A robot that works close to fires cools its mast and camera head with water from a thin upright pipe. This is the fitting on top of that pipe. Heights are from the pipe's end.

1. The pipe has an outside thread M20 x 1.5, 16 mm long. It is about 400 mm tall, fixed only at its foot, and must not whip about.
2. A 6 mm steel plate lies overhead, its underside at 50 mm, with an 11 mm hole on the pipe's axis. It ends 28 mm ahead of the axis. A solid block lies on the plate and closes the hole at 56 mm.
3. The camera head's floor is at 76 mm and reaches 121 mm ahead. It has to be wetted.
4. A separate round deflector, with a 10.2 mm bore and 33 mm outside, will be fixed on this part. Its 45 degree cone opens downward, 8 mm deep, and needs level jets from all sides.
5. At 10 bar it may use 0.6 L/s.

One turned piece does three jobs: it caps the pipe, makes the jets and steadies the top. It is 304, as it stays wet and gets hot.

The 26 mm body screws over the pipe. Its parallel thread has no stop, so pipe sealant makes it tight and holds it with the fifth hole facing ahead. From the height drawn it is turned further on to get there, never back: a full turn lifts the pin by 1.5 mm, and there is only 1 mm above it. Up to 1.5 mm lower, the pin still stands 3.5 mm in the plate. Above it a 14 mm neck carries the deflector on a shoulder at 35.5 mm. Four level holes of 2 mm, at 31 mm, strike the middle of its cone. A 6 mm bore feeds them, with 2.2 times their area.

A fifth hole of 1.5 mm leaves a 45 degree chamfer on the body, so the drill starts square. Its jet passes 5 mm below the deflector's rim and ahead of the plate, and meets the camera head's floor about 70 mm out.

The five holes measure 14.3 mm2. At 10 bar, with a coefficient of 0.7, they pass 0.45 L/s.

A 10 mm pin on top ends at 55 mm, 5 mm inside the plate's 11 mm hole. It stops the pipe from swaying but lets it expand by at least 1 mm, up to the block. The 453 mm of 304 from the pipe's foot to the pin's end grow by that much when they warm by 130 K and the mast stays cold; running water keeps them well below that.

CAD program (build123d, mm):

```python
"""Head sprinkler. Four jets strike the deflector and one wets the camera head's floor; its pin steadies the spray pipe in the mast cap."""

from build123d import *

MAST_TOP = 930
SPRAY_D = 20
SPRAY_TOP = 880
JET_Z, DEFLECTOR_Z, SPRINKLER_NECK = 31, 35.5, 14  # above the pipe's end
ON_BASE = (Align.CENTER, Align.CENTER, Align.MIN)
CUT = Mode.SUBTRACT


def outline(corners, blend=fillet):
    """A face through the corners; a third number is the radius there."""
    with BuildSketch() as sketch:
        Polygon(*[corner[:2] for corner in corners], align=None)
        for x, y, size in (corner for corner in corners if len(corner) > 2):
            blend(sketch.vertices().sort_by_distance((x, y, 0))[0], size)
    return sketch.sketch


def lathe(corners, mode=Mode.ADD):
    """Revolves a half section (radius, z) about z; a third number is the chamfer there."""
    revolve(Plane.XZ * outline(corners, chamfer), Axis.Z, mode=mode)


def rod(d, low, high, mode=Mode.ADD):
    with Locations((0, 0, low)):
        Cylinder(d / 2, high - low, align=ON_BASE, mode=mode)


def at(origin, z=(0, 0, 1), x=None):
    """A place with its z and x axes."""
    return Plane(origin, x_dir=x or ((0, 1, 0) if abs(z[0]) == 1 else (1, 0, 0)), z_dir=z).location


def round_of(pcd, count, start=0, z=0):
    return [Rot(0, 0, start + 360 * k / count) * Pos(pcd / 2, 0, z) for k in range(count)]


HEAD_JET = at((10.5, 0, 16.5), (1, 0, 1), (0, 1, 0))
CURTAIN_JETS = [place * at((0, 0, 0), (1, 0, 0)) for place in round_of(SPRINKLER_NECK, 4, 45, JET_Z)]

neck, top = SPRINKLER_NECK / 2, MAST_TOP - SPRAY_TOP + 5
with BuildPart() as sprinkler:
    lathe([(0, JET_Z + 2), (3, JET_Z + 2), (3, 12), (9.25, 12), (9.25, 3), (SPRAY_D / 2, 3), (SPRAY_D / 2, -14), (13, -14, 1), (13, 19, 5), (neck, 19), (neck, DEFLECTOR_Z),
           (5, DEFLECTOR_Z), (5, top, 1), (0, top)])
    with Locations(*CURTAIN_JETS):
        rod(2, -neck + 1, 1, CUT)
    with Locations(HEAD_JET):
        rod(1.5, -8, 1, CUT)

result = sprinkler.part
```
